A satellite receiver with a built-in antenna lies in a round metal dish on top of a drone, and needs a cover that its signals can pass. The dish is 64 mm across, with a 46 mm opening; the receiver's top is 0.5 mm below the rim. Two M3 threads in the rim, opposite each other and 27.5 mm from the centre, are there to hold the cover. It must keep out dust and splashes, stand a knock from a hand, and come off for service. 200 a year.

Metal would blind the antenna, so the cover is plastic: acetal, which lets the signals through and takes a knock without cracking.

A flat disc is enough, since the receiver already lies below the rim. I make it 64 mm across, flush with the dish, so that no edge catches, and it rests on a 9 mm wide ring of rim. At 2 mm thick it spans the 46 mm opening without ribs.

Two 3.4 mm holes, 27.5 mm from the centre, clear the M3 screws and leave about 2.8 mm of material to the edge. Outline and holes are one cutting path, so the lid is cut by laser from sheet with no tool to make.

The part in build123d (millimetres):

```python
"""Antenna lid."""

from math import cos, radians, sin
from build123d import *

CLEAR = {3: 3.4, 4: 4.5}
ANTENNA_D = 64
LID_THICK = 2
LID_SCREW_R = 27.5
LID_TURN = 12
ON = (Align.CENTER, Align.CENTER, Align.MIN)


def turned(x, z, angle):
    """The point x, z swung anticlockwise about the origin."""
    a = radians(angle)
    return x * cos(a) - z * sin(a), x * sin(a) + z * cos(a)


LID_SPOTS = [turned(r, 0, LID_TURN) for r in (-LID_SCREW_R, LID_SCREW_R)]

with BuildPart() as lid:
    Cylinder(ANTENNA_D / 2, LID_THICK, align=ON)
    with Locations(*LID_SPOTS):
        Hole(CLEAR[3] / 2)

result = lid.part
```
